- Joins the lower end of a robot's upper-arm tube to its shoulder housing. 500 a year.
- Datum: z = 0 on the tube's axis, 12 mm above the floor of the housing's socket, z toward the tube.
- Housing: socket Ø139, 11.7 deep, its rim at z = -0.3. 28 radial M3 screws at z = -6.2, first at 6.4°; a Ø3 dowel stands 4 mm out of the socket's floor at radius 66.3 on +y.
- Tube: aluminium, Ø115 outside, bored Ø109 for 41 mm, its end at z = 12. Two Ø4 x 8 pins at z = 32, 0° and 270°, flush with its outside.
- A split plastic collar, bore Ø143, is held by four M3 screws at z = 3, at 38°, 175.5°, 218° and 355.5°.
- Cables pass through: keep Ø95 free.
- Load: 350 N m of bending.

The tube is bonded on, so the sleeve is aluminium too: both grow alike with heat and the glue isn't sheared. Every face is round about one axis, which makes it a turned part, from thick 6061-T6 tube.

The lap is Ø108.9 and 40 mm long, 0.05 mm a side under the tube's bore for the adhesive. Bending shears the bond with 350,000 / (π × 54.45² × 40) = 0.9 MPa, little for a structural adhesive. The pins are pressed into 3.98 mm holes and clock the tube.

The spigot is Ø138.88 with a wall of almost 9 mm, which gives the M3 screws thread right through. The worst of them takes 2 × 350 / (28 × 0.0695) = 360 N. Above it a Ø143 seat carries the collar, then a cone falls toward the tube. The bore narrows from 121 to 100 mm and keeps the cables' way open.

The model, in OpenSCAD:

```openscad
// Shoulder sleeve.

$fn = 96;

socket = 139;  // bore that takes the next link's spigot
rim = 121;  // inside of a spigot
dowel = [3, 8, 66.3];  // diameter, length, radius
joint_screws = [28, 3];  // count, thread; radial, under the band
SPIGOT = 12;
JOINT_SCREW_Z = 6.2;  // two diameters from the ends of both neck and spigot
SET_FIT = 0.12;  // play of a large spigot, which is centred as its screws are tightened
PRESS = 0.02;  // interference of a dowel
DOWEL_PLAY = 0.05;  // of the hole that slides over a dowel
REAM_STOCK = 0.2;
REAM_ROOM = 0.6;
UPPER_D = 115;
UPPER_WALL = 3.5;  // wall
FOOT_SLEEVE_Z = 12;  // where the upper tube begins
UPPER_LAP = 40;
SLEEVE_WALL = 4;
TUBE_PLAY = 0.1;
TUBE_SKIM = 1;  // the skim is bored out of the extrusion's diameter
TUBE_PIN = [4, 8];
UPPER_PIN_ANGLES = [0, 270];
COLLAR_TOP = 7;
COLLAR_SEAT = 143;
COLLAR_SCREW_Z = 3;
COLLAR_SCREW_ANGLES = [38, 175.5];
COLLAR_THREAD = 7.5;
M3_PITCH = 0.5;
eps = 0.01;

spigot_r = (socket - SET_FIT) / 2;
spigot_thread = (socket - rim) / 2 + 1.5;
lap_r = (UPPER_D - 2 * UPPER_WALL + TUBE_SKIM - TUBE_PLAY) / 2;
lap_bore_r = UPPER_D / 2 - UPPER_WALL - SLEEVE_WALL;
lap_end = FOOT_SLEEVE_Z + UPPER_LAP;

// Places on a cylinder, each with its z pointing outward.
module radial(radius, angles, z)
    for (a = angles)
        rotate([0, 0, a]) translate([radius, 0, z]) rotate([0, 90, 0]) children();

module drill(diameter, depth)
    translate([0, 0, -depth]) cylinder(d = diameter, h = depth, $fn = 48);

// A thread of that depth in a hole drilled three pitches deeper.
module tap_blind(thread, pitch, depth) {
    drill(thread, depth);
    drill(thread - pitch, depth + 3 * pitch);
}

// A reamed hole, with its pilot drilled a little deeper.
module ream_blind(diameter, depth) {
    drill(diameter, depth);
    drill(diameter - REAM_STOCK, depth + REAM_ROOM);
}

module drill_spigot() {
    count = joint_screws[0];
    radial(socket / 2, [for (k = [0 : count - 1]) (180 + 360 * k) / count], -JOINT_SCREW_Z)
        drill(joint_screws[1], spigot_thread);
    translate([0, dowel[2], -SPIGOT - eps]) rotate([180, 0, 0])
        ream_blind(dowel[0] + DOWEL_PLAY, dowel[1] / 2 + 0.5 + eps);
}

module shoulder_sleeve_body()
    rotate_extrude($fn = 288)
        polygon([
            // spigot
            [rim / 2, -SPIGOT + 0.5],
            [rim / 2 + 0.5, -SPIGOT],
            [spigot_r - 0.5, -SPIGOT],
            [spigot_r, -SPIGOT + 0.5],
            [spigot_r, 0],
            // collar seat
            [COLLAR_SEAT / 2, 0],
            [COLLAR_SEAT / 2, COLLAR_TOP - 1],
            [UPPER_D / 2 + 7, FOOT_SLEEVE_Z],
            // the end that is bonded and pinned into the tube
            [lap_r, FOOT_SLEEVE_Z],
            [lap_r, lap_end - 1],
            [lap_r - 1, lap_end],
            [lap_bore_r + 0.5, lap_end],
            [lap_bore_r, lap_end - 0.5],
            [lap_bore_r, FOOT_SLEEVE_Z - 3],
            [rim / 2, COLLAR_TOP - 1]
        ]);

difference() {
    shoulder_sleeve_body();
    drill_spigot();
    radial(lap_r + 0.1, UPPER_PIN_ANGLES, FOOT_SLEEVE_Z + UPPER_LAP / 2)
        drill(TUBE_PIN[0] - PRESS, TUBE_PIN[1] + 1);
    radial((COLLAR_SEAT + 0.1) / 2, [for (half = [0, 180], a = COLLAR_SCREW_ANGLES) a + half], COLLAR_SCREW_Z)
        tap_blind(3, M3_PITCH, COLLAR_THREAD);
}
```
